A robot track stands on eight levelling feet. Under each foot something has to spread the load on the concrete and tie the foot to it.

Measured from the middle of the foot, along the track:
- two M20 jack bolts press down on it with their flat ends, at 50 either side;
- an M16 screw at the middle pulls the foot down on the jack bolts, tightened to 100 N m. Its tip ends 6 above the concrete, and up to 5 lower or 2 higher after levelling;
- the foot above it is 200 long and hides everything within 100 of the middle;
- two M20 floor anchors hold it down. They are drilled and tightened on site, with a washer 37 across. On the cable tray's side, two of the track's anchors lie straight under a tray bracket, which is screwed to the bed 120 above the plate.

Room: 400 along the track, 130 across. Workshop floor with coolant. 480 a year.

The heaviest load is not the robot but the centre screw. At 100 N m an M16 pulls with about 100 / (0.2 x 0.016) = 31 kN, upward in the middle, while the jack bolts press down 50 to each side. The plate bends between them: 31,000 x 0.1 / 4 = 780 N m. With 100 width less the 16 hole, a 20 mm plate sees about 140 MPa. A 15 mm plate would see about 248, past the yield of S235. Twenty also gives the screw 14 mm of thread at the nominal height.

The anchors stand at 130, so a 37 washer clears the foot by 11.5 and the drill gets past it. It doesn't get past the tray brackets: the two anchors under them must be drilled and set before those brackets go on. With 14 of steel outside each 22 mm hole, the length becomes 310.

The outline is laser-cut from S235 plate. A mill then taps the middle and breaks the top edges by 1. The corners are cut off by 10. Zinc plating protects it from the coolant.

The model, in CadQuery:

```python
"""Floor plate."""

import cadquery as cq

CLEAR = {3: 3.4, 4: 4.5, 5: 5.5, 6: 6.6, 8: 9.0, 10: 11.0, 16: 17.5, 20: 22.0}  # ISO 273, medium
LEAD_IN = 1
FLOOR_PLATE_L, FLOOR_PLATE_W, FLOOR_PLATE_T, FLOOR_PLATE_CORNER = 310, 100, 20, 10
ANCHOR_Y = 130  # holes for M20 floor anchors
CENTRE_SCREW = 16

plate = (
    cq.Workplane("XY")
    .box(FLOOR_PLATE_L, FLOOR_PLATE_W, FLOOR_PLATE_T, centered=(True, True, False))
    .edges("|Z")
    .chamfer(FLOOR_PLATE_CORNER)
    .faces(">Z")
    .workplane()
    .pushPoints([(-ANCHOR_Y, 0), (ANCHOR_Y, 0)])
    .hole(CLEAR[20])
    .faces(">Z")
    .edges()
    .chamfer(LEAD_IN)
    .faces(">Z")
    .workplane()
    .hole(CENTRE_SCREW)
)

result = plate
```
